Four of these clamp a servo motor together lengthwise: a rear aluminium bracket, a moulded plastic body and a front flange. From the mounting face, the washers' top lies at 75.8 mm, the holes on the way are 3.4 mm wide, and the flange is tapped M3 × 0.5 from 8.8 mm right through to the face, beyond which nothing may stand out. The head has a space 7 mm across and 3.4 mm high; shaft loads pull on the worst screw with about 130 N, the joint runs at about 100 °C, and the line uses 240,000 a year. The screws also carry the protective earth from the flange to bare seats on the bracket, so they must conduct from thread to head.

130 N is small for an M3 screw. What matters is that the clamp survives settling of the plastic between the metal ends, so the screw should be strong and springy.

It is headed from 23MnB4 wire, thread rolled and hardened to class 8.8, then zinc plated, which keeps off rust and still lets the earth current through. The shank is 2.7 mm, which is about the blank that an M3 thread is rolled from, so it needs no extra step. At 2 kN of preload its 63 mm stretch by about 0.1 mm, and a few hundredths of settling cost only part of the clamp. How much is left after long heat has to be tested.

A length of 73 mm puts the tip 2.8 mm inside the mounting face and leaves 6 mm of engagement, two diameters, in aluminium. The thread is 10 mm long and covers all of that. The pan head, 5.5 mm wide and 2 mm high, fits its space and has a cross recess.

CAD program (FreeCAD, mm):

```python
"""Tie screw. Holds bracket, body and flange together. Its thread is rolled on the end of a thin shank.
z = 0 is the underside of the head, on the washers, 75.8 mm behind the mounting face; the tip points to -z, toward that face."""

import FreeCAD as App
import Part
from FreeCAD import Vector

TIE_SCREW = (3, 73, 5.5, 2)
TIE_SHANK_D, TIE_THREAD_L = 2.7, 10
CROSS_SHARE = 0.7  # a recess's depth, of the head's height


def make_screw(d, length, head, high):
    """Pan head with a cross recess."""
    pan = Part.makeCylinder(head / 2, high)
    pan = pan.makeFillet(high / 2, [e for e in pan.Edges if e.CenterOfMass.z > high - 0.01])
    shank = Part.makeCylinder(d / 2, length, Vector(0, 0, -length))
    shank = shank.makeChamfer(d / 8, [e for e in shank.Edges if e.CenterOfMass.z < -length + 0.01])
    depth = CROSS_SHARE * high
    cross = Part.makeBox(d, d / 4, depth, Vector(-d / 2, -d / 8, high - depth)).fuse(
        Part.makeBox(d / 4, d, depth, Vector(-d / 8, -d / 2, high - depth))
    ).removeSplitter()
    return pan.fuse(shank).removeSplitter().cut(cross)


d, length, head, high = TIE_SCREW
thin_l = length - TIE_THREAD_L
base = Vector(0, 0, -thin_l)
ring = Part.makeCylinder(d, thin_l, base).cut(Part.makeCylinder(TIE_SHANK_D / 2, thin_l, base))
screw = make_screw(*TIE_SCREW).cut(ring)

result = screw.removeSplitter()
Part.show(result)
```
